Hinge pin for the plastic track of a classroom robot. Pupils push the pins in by hand tool from the side that faces the chassis. Lengths run from the link's end face on that side.

- The link's own bar is 42 mm long, with a 1.19 mm hole in which the pin must stay put.
- The next link's four knuckles lie between 2.3 and 37 mm and turn on the pin, in 1.45 mm holes.
- The end face is flat for only 1 mm above the hole's axis; beyond that it rounds away.
- Nothing may stand out at the far end, or more than 3 mm at the near end.
- Track pull: 7.6 N at most.
- The hinge swings 18 degrees at every wheel, dry and with some dust.

Each robot takes 94, so the year's need is 188,000.

At 188,000 a year, a pin made from wire in one blow is the natural choice, so it is cold-headed from C10C steel.

The shank is 1.2 mm across. That leaves 0.25 mm of play in the knuckles, but only 0.01 mm of press in the link's 1.19 mm hole. A moulded hole of this size varies by some 0.03 mm either way, so a plain shank can sit 0.02 mm loose and work its way out. After heading, a knurl of twelve ridges is therefore rolled onto the first 2 mm under the head, 1.3 mm across the ridges. That bites into the link's bar even in a 1.22 mm hole, and ends 0.3 mm short of the first knuckle. Strength doesn't set the size: even in a single shear plane, 7.6 N / 1.13 mm² is 6.7 MPa.

It is 41 mm long under the head, so its end stays 1 mm inside the 42 mm bar and still passes every knuckle.

The head stops the pin at the right depth. It is 2 mm across, which just fills the flat part of the end face, and 0.5 mm high, well inside the 3 mm allowed. The far end tapers to 0.9 mm over the last 0.3 mm, to find the holes of successive knuckles.

The model, in CadQuery:

```python
"""Track pin."""

import cadquery as cq

PIN_D, PIN_L, PIN_HEAD_D, PIN_HEAD_H, PIN_POINT = 1.2, 41, 2, 0.5, 0.3
PIN_KNURL_D, PIN_KNURL_L, PIN_RIDGES = 1.3, 2, 12  # under the head; it ends short of the first knuckle
PIN_PROFILE = [(0, -PIN_L), (PIN_D / 2 - PIN_POINT / 2, -PIN_L), (PIN_D / 2, PIN_POINT - PIN_L), (PIN_D / 2, 0), (PIN_HEAD_D / 2, 0), (PIN_HEAD_D / 2, PIN_HEAD_H), (0, PIN_HEAD_H)]

pin = cq.Workplane("XZ").polyline(PIN_PROFILE).close().revolve(360, (0, 0, 0), (0, 1, 0))

# knurl that bites into the link's bar
ridge = PIN_KNURL_D - PIN_D  # half of it stands out of the shank
tooth = (
    cq.Workplane("XY")
    .polyline([(PIN_KNURL_D / 2, 0), (PIN_KNURL_D / 2 - ridge, ridge), (PIN_KNURL_D / 2 - ridge, -ridge)])
    .close()
    .extrude(-PIN_KNURL_L)
    .val()
)
knurl = cq.Workplane("XY").polarArray(0, 0, 360, PIN_RIDGES).eachpoint(lambda loc: tooth.moved(loc))

result = pin.union(knurl)
```
